A small turbine pump circulates water or 50/50 glycol at -10 to 70 °C. Its wheel must drag liquid round a ring channel many times, to reach 6 bar at low flow.
- Brass housing: pocket 64.4 mm in diameter and 6.2 mm deep. The channel runs from radius 26 to 34 mm, 1.5 mm deep in both faces.
- Between outlet and inlet a closed land of about 54 degrees must be sealed by the wheel alone.
- Shaft: stainless, 12 mm, 3,450 rpm, with a 4 mm wide key whose top is 7.5 mm from the axis.
- The shaft does not locate the wheel endways. It has to find its own place between the faces, and pressure must not push it against either.
- Torque up to 0.7 N m.
- Fine grit may pass. The wheel is a service part and slides off by hand.
- 2,000 a year, plus spares.

Leakage past the faces costs pressure, so the fits decide the rest. The wheel is 64 mm in diameter and 6 mm thick, which leaves 0.1 mm a side and 0.2 mm at the rim. Acetal would grow by 64 x 0.00011 x 50 K = 0.35 mm in diameter and take most of that. Phosphor bronze expands nearly as brass does, resists the liquid and can touch brass without seizing.

It is turned from bar, with bore and faces kept true to each other. Then 36 slots, 3 mm wide and 2.5 mm deep, are milled in each face, which leaves a 1 mm web between the sides. At 10 degrees a slot, at least four vanes always stand in the land and seal it.

Three 3 mm holes at radius 10 mm equalise the pressure on both faces, so the wheel floats. The bore is 12.05 mm, to slide by hand, with a broached keyway. The keyway is 4.05 mm wide, held within 4.03 to 4.08 mm. At 4.00 mm it would be no wider than the key, and the wheel could bind on it and neither float nor slide off. The key takes 0.7 N m / 6 mm = 117 N on 1.5 x 6 mm, or 13 MPa.

CAD program (build123d, mm):

```python
"""Impeller."""

from build123d import *

UP = Vector(0, 0, 1)
O = Vector()
CUT = Mode.SUBTRACT
LOW = (Align.CENTER, Align.CENTER, Align.MIN)
IMPELLER_D = 64
IMPELLER_T = 6
SHAFT_D = 12
SHAFT_KEY = 4
KEYWAY = 7.8
KEYWAY_W = SHAFT_KEY + 0.05  # 4.03 to 4.08, so that the wheel slides along its key
VANES, VANE_SLOT, VANE_ROOT, VANE_DEEP, BALANCE_R = 36, 3, 27, 2.5, 10


def seat(at, way, x_dir=None):
    return Plane(at, x_dir=x_dir, z_dir=way).location


def block(x, y, z, mode=Mode.ADD):
    with Locations(Vector(sum(x), sum(y), sum(z)) / 2):
        Box(*(abs(b - a) for a, b in (x, y, z)), mode=mode)


def rods(points, way, d, length, mode=Mode.ADD):
    with Locations(*[seat(p, way) for p in points]):
        Cylinder(d / 2, length, align=LOW, mode=mode)


def bores(points, way, *steps):
    """Stepped holes: (diameter, depth from the mouth)."""
    for d, depth in steps:
        rods(points, way, d, depth, CUT)


with BuildPart() as impeller:
    Cylinder(IMPELLER_D / 2, IMPELLER_T, align=LOW)
    for z in (0, IMPELLER_T - VANE_DEEP):
        with BuildSketch(Plane.XY.offset(z)):
            with PolarLocations(VANE_ROOT + 4, VANES):
                SlotCenterToCenter(8, VANE_SLOT)
        extrude(amount=VANE_DEEP, mode=CUT)
    with PolarLocations(BALANCE_R, 3, 60):
        Cylinder(1.5, IMPELLER_T, align=LOW, mode=CUT)
    bores([O], UP, (SHAFT_D + 0.05, IMPELLER_T))
    block((0, KEYWAY), (-KEYWAY_W / 2, KEYWAY_W / 2), (0, IMPELLER_T), CUT)  # keyway, DIN 6885

result = impeller.part
```
